A robot's forearm needs its straight middle section. It spans 240.9 mm between two shoulders and is bonded over an aluminium spigot at each end, 68.9 mm across. The spigots reach 28.4 mm and 30 mm in from its ends, and each has a 3 mm pin standing 1 mm proud, 13.4 mm and 15 mm in; both pins lie on one line and must set the two ends parallel. The shoulders are 71 mm and 75 mm across. A load of 5 kg hangs 200 mm beyond the outer end, and should sink by less than 0.1 mm through this piece's bending; peak bending at the inner end is 207 N m. Four wires pass inside. It is seen and touched, indoors, and 2,000 are made a year.

Low weight counts out here, and stiffness sets the section. I use drawn 6061-T6 tube, 75 mm outside to match the larger shoulder.

Both ends are bored to 69 mm for 32 mm, which leaves 0.05 mm of glue a side and a 3 mm wall. Between them the bore stays at 68 mm, with 3.5 mm of wall. With 504,000 mm⁴ there, 49 N sinks by 49 × (441³ - 200³) / (3 × 69,000 × 504,000) = 0.04 mm. Peak bending stresses the bored end by 207,000 / 11,700 = 18 MPa, before the keyway's small loss.

One keyway, 3 mm wide and 1.2 mm deep in the bored ends, is broached through the whole length. Being a single straight cut, it lines up both pins without any measuring. The ends are faced to length and chamfered by 0.4 mm. Powder coating protects the outside.

The model, in CadQuery:

```python
"""Forearm tube."""

import cadquery as cq

FOREARM = 376


class Small:
    name = "Small"
    reach, edge = 102.5, -45


SMALL = Small()
FOREARM_TUBE_D, FOREARM_TUBE_WALL = 75, 3
SPIGOT = 30  # bonded into a tube
KEY_D = 3
KEYWAY = 1.2
ELBOW_END = 76
SEAM = 1.6
FOREARM_TUBE = FOREARM - ELBOW_END - SEAM - SMALL.reach - SMALL.edge


def make_tube(d, wall, length, socket=SPIGOT + 2):
    """Drawn tube, bored to this wall at both ends."""
    r, bore = d / 2, d / 2 - wall
    return (
        cq.Workplane("XZ")
        .polyline([
            (bore, 0), (r, 0), (r, length), (bore, length),
            (bore, length - socket), (bore - 0.5, length - socket - 1),
            (bore - 0.5, socket + 1), (bore, socket),
        ])
        .close()
        .revolve(360, (0, 0, 0), (0, 1, 0))
        .faces("<Z or >Z").edges().chamfer(0.4)
    )


def keyed_tube(d, wall, length):
    keyway = cq.Workplane("XY").box(d / 2 - wall + KEYWAY, KEY_D, length, centered=(False, True, False))
    return make_tube(d, wall, length).cut(keyway)


result = keyed_tube(FOREARM_TUBE_D, FOREARM_TUBE_WALL, FOREARM_TUBE)
```
